The fixed half of the tilt joint behind a monitor. Datum: the tilt axis, which is level.

Its back is welded to a flat steel face, 22 mm wide and 26 mm high, 21 mm behind the axis. A U-shaped bracket straddles it, with its cheeks 37.4 mm apart and a 2 mm friction disc, 20 mm across, on each side; leave 0.4 mm for assembly. An M8 bolt squeezes the stack with up to 3.75 kN, and a 13 mm spacer tube, cut to suit, is at hand for it.

The bracket's web is 13 mm in front of the axis. From its middle a 23 mm wide spring stack stands 5.5 mm towards you. The joint tilts at least 40° each way, and steel must stop it before 50°. Friction passes up to 13 N m. We make 100,000 a year.

Two cheeks and a back suggest a U: 2.5 mm S355 from a progressive die, 33 mm wide outside. That leaves the discs their room, and the 28 mm between the cheeks passes the spring stack with 2.5 mm on each side.

The cheeks double as the tilt stops. They are 30 mm high with a nose of 11 mm radius round the axis, 2 mm clear of the bracket's web when level. From the nose the flanks run back at 31° to corners of 3 mm radius. At 45° of tilt such a corner is 13 mm from the axis along the web's normal, so it meets the web, and no separate stop is needed.

Bending is light: 13 N m over two cheeks of 2.5 x 30 mm is 17 MPa. The bolt's squeeze is what could harm them, and the spacer takes that. The bolt holes are 8.3 mm. A 6 mm hole in the back pilots the strip.

CAD program (OpenSCAD, mm):

```openscad
// Knuckle, drawn lying on one cheek: the tilt axis, level in use, is Z here, and the back is towards +X.

$fn = 96;

SHEET = 2.5;  // thickness of the light pressings
SHEET_R = 2;  // inner radius of the light pressings
STRAP = 4;
TILT_HOLE = 8.3;
PILOT_HOLE = 6;
FORK_REACH = 15;
KNUCKLE_L = 40;
KNUCKLE_W = 33;
KNUCKLE_H = 30;
KNUCKLE_NOSE = 11;
KNUCKLE_FLANK = 31;
CHEEK_CORNER = 3;

gap = KNUCKLE_W - 2 * SHEET;
reach = KNUCKLE_L - FORK_REACH - STRAP - SHEET;
back = reach + SHEET;
width = KNUCKLE_H / 2;

// The tapered cheek: its flanks run tangent into a nose about the pivot
module cheek() {
    a = KNUCKLE_FLANK;
    // Centre of the corner rounding, tangent to flank and side
    corner_y = width - CHEEK_CORNER;
    corner_x = (corner_y * sin(a) - (KNUCKLE_NOSE - CHEEK_CORNER)) / cos(a);

    // One-degree facets put a vertex at each tangent point
    hull() {
        circle(r = KNUCKLE_NOSE, $fn = 360);
        for (side = [-1, 1])
            translate([corner_x, side * corner_y])
                circle(r = CHEEK_CORNER, $fn = 360);
        translate([0, -width])
            square([KNUCKLE_L, 2 * width]);
    }
}

// Block across the full depth, with its two bends of radius r at x = end
module bent_block(end, height, r) {
    rotate([90, 0, 0])
        linear_extrude(height = 2 * KNUCKLE_H, center = true)
            hull() {
                for (side = [-1, 1])
                    translate([end - r, side * (height / 2 - r)])
                        circle(r = r);
                translate([end - KNUCKLE_L, -height / 2])
                    square([KNUCKLE_L - r, height]);
            }
}

module body() {
    intersection() {
        linear_extrude(height = 2 * KNUCKLE_W, center = true)
            cheek();
        bent_block(back, KNUCKLE_W, SHEET_R + SHEET);
    }
}

difference() {
    body();

    // The space between the cheeks, rounded to the inner radius of the bends
    bent_block(reach, gap, SHEET_R);

    // Tilt hole
    cylinder(d = TILT_HOLE, h = 2 * KNUCKLE_W, center = true);

    // Pilot hole
    rotate([0, 90, 0])
        cylinder(d = PILOT_HOLE, h = KNUCKLE_L);
}
```
